This hub fixes a mitre gear to the end of a rotating drive tube in a robot's wrist, and passes 14 N m at peak in both directions without play. From the front face of the tube's ball bearing (inner ring up to 28.8 mm across, outer ring 37 mm), the tube runs on for 10 mm, 25 mm across with a 2 mm wall and a 3.5 mm cross hole 5 mm along; the gear's shim lies at 18 mm, and the gear has a 25 mm spigot reaching 2 mm past it and six M3 screws on 35 mm. A second tube, 12.5 mm across, turns inside the first and passes through to the front. The hub runs in grease, and 100 are needed a year.

A keyed or clamped joint could work loose under a torque that keeps reversing, so I bond the hub to the tube. Over 10 mm of length the glue sees 14 / (2π × 0.0125² × 0.010) = 1.4 MPa. A dog-point M5 screw through the side also stands in the tube's hole. On its own it would take 14 / 0.0125 = 1,120 N, or 116 MPa in its 3.5 mm point.

The hub is turned from 6061, 44 mm across and 18 mm long. From behind it has the tube's socket, and from the front a 25 mm recess, 4 mm deep, for the gear's spigot. The 4 mm web between them stops the tube's end, and its 18 mm hole clears the inner tube by 2.75 mm.

At the back only a raised lip, 28.6 mm across and 0.5 mm high, touches the bearing, so the rest stays off the fixed outer ring.

The model, in FreeCAD:

```python
"""Mitre hub. z runs to the front, from where the wrist's axes cross; the bearing's front face is at z = -58.
The places in OUTER_TUBE count from the elbow's axis, FOREARM further back."""

import math
import FreeCAD as App
import Part
from FreeCAD import Vector

FOREARM = 550
LEAD, BREAK = 0.5, 0.3  # chamfers
PITCH = {3: 0.5}
BEND_RING = {"bore": 25, "inner_pcd": 35, "count": 6, "screw": 3}
OUTER_TUBE = {"journal": 25, "end": 502}
BEND_RING_X = 40


def polar(r, angle):
    return r * math.cos(math.radians(angle)), r * math.sin(math.radians(angle))


def circle_of(pcd, count, start=0):
    return [polar(pcd / 2, start + 360 * k / count) for k in range(count)]


def turned(profile):
    """Revolves corners (radius, z) about the z axis."""
    points = [Vector(r, 0, z) for r, z in profile]
    face = Part.Face(Part.makePolygon(points + points[:1]))
    return face.revolve(Vector(0, 0, 0), Vector(0, 0, 1), 360)


def tapped(d, depth, spots, z):
    """Blind tapped holes down from z: the thread, and the drill that goes three pitches deeper."""
    holes = []
    for x, y in spots:
        for size, deep in ((d, depth), (d - PITCH[d], depth + 3 * PITCH[d])):
            holes.append(Part.makeCylinder(size / 2, deep, Vector(x, y, z), Vector(0, 0, -1)))
    return holes


def inner_spots(ring):
    return circle_of(ring["inner_pcd"], ring["count"], 180 / ring["count"])


HUB_SCREW_Z = OUTER_TUBE["end"] - 5
HUB_BACK = -58
HUB_FACE = -BEND_RING_X
JOURNAL_R = OUTER_TUBE["journal"] / 2
BORE_R = BEND_RING["bore"] / 2
MITRE_HUB_PROFILE = [(JOURNAL_R, HUB_BACK + BREAK), (JOURNAL_R + BREAK, HUB_BACK),
                     (14.3, HUB_BACK), (14.3, HUB_BACK + 0.5),
                     (22 - LEAD, HUB_BACK + 0.5), (22, HUB_BACK + 0.5 + LEAD),
                     (22, HUB_FACE - LEAD), (22 - LEAD, HUB_FACE),
                     (BORE_R + BREAK, HUB_FACE), (BORE_R, HUB_FACE - BREAK),
                     (BORE_R, HUB_FACE - 4), (9, HUB_FACE - 4),
                     (9, OUTER_TUBE["end"] - FOREARM), (JOURNAL_R, OUTER_TUBE["end"] - FOREARM)]
MITRE_HUB_HOLES = tapped(BEND_RING["screw"], 8, inner_spots(BEND_RING), HUB_FACE)
MITRE_HUB_HOLES.append(Part.makeCylinder(5 / 2, 11, Vector(22, 0, HUB_SCREW_Z - FOREARM), Vector(-1, 0, 0)))

part = turned(MITRE_HUB_PROFILE)
for hole in MITRE_HUB_HOLES:
    part = part.cut(hole)

result = part.removeSplitter()
Part.show(result)
```
